A slotted aluminium mast, 25 mm square and 841.5 mm long, stands at the back of a training bench. Colleges tie an overhead hose to its top, which may pull 20 N in any horizontal direction. Design the piece that holds the mast upright on its steel foot plate.

The plate is 80 × 100 mm and 6 mm thick. Four M5 cap screws with 10 mm washers hold it to the bench, 30 mm to each side of the mast's axis and 40 mm before and behind it. A key must still reach them.

The mast has a 6 mm slot along the middle of each face for M5 hammer nuts, and its foot rests on the plate. It must come out without disturbing the plate, and stand without rattle. The rear and left sides are free for tools.

The mast needs a deep grip, because 20 N at 841.5 mm makes 17 N m at the foot. I use a 90 mm length of 30 mm square S235 tube with 2 mm walls, sawn, drilled and welded to the plate, then powder coated. At the weld the tube sees 17,000/1,961 = 9 MPa, or about 12 MPa in a diagonal pull.

The bore is 26 mm, so the 25 mm mast drops in with 1 mm of play. Four M5 screws remove that play: two through the rear wall and two through the left draw the mast into that corner. The tube is set 0.5 mm off the mast's axis both ways, so the mast still stands central on its plate once drawn in.

The screws sit 20 and 75 mm up. If the hose pulls forward, the upper rear screw takes about 17,000/75 = 227 N. The tube's sides stay 9 mm or more from the washers of the plate's screws.

The part in OpenSCAD (millimetres):

```openscad
// Mast socket.
// A square tube that is welded on the foot; four screws draw the mast into its rear left corner.

$fn = 96;
eps = 0.01;

CLEAR_5 = 5.5;
POST = 25;
MAST_TUBE = 30;
MAST_TUBE_WALL = 2;
MAST_TUBE_R = 3;
MAST_TUBE_H = 90;
MAST_TUBE_SCREW_Z = [20, 75];

MAST_PLAY = (MAST_TUBE - POST) / 2 - MAST_TUBE_WALL;
MAST_TUBE_AT = [MAST_PLAY, -MAST_PLAY];

BACK = [-90, 0, 0];
LEFT = [0, -90, 0];

// A square with round corners.
module rounded_square(size, radius) {
    offset(r = radius)
        square(size - 2 * radius, center = true);
}

module mast_socket() {
    difference() {
        translate(MAST_TUBE_AT)
            linear_extrude(MAST_TUBE_H)
                difference() {
                    rounded_square(MAST_TUBE, MAST_TUBE_R);
                    offset(delta = 0)
                        rounded_square(MAST_TUBE - 2 * MAST_TUBE_WALL, MAST_TUBE_R - MAST_TUBE_WALL);
                }

        for (way = [BACK, LEFT], z = MAST_TUBE_SCREW_Z)
            translate([0, 0, z])
                rotate(way)
                    translate([0, 0, POST / 2 - eps])
                        cylinder(d = CLEAR_5, h = MAST_TUBE_WALL + 2 * eps);
    }
}

mast_socket();
```
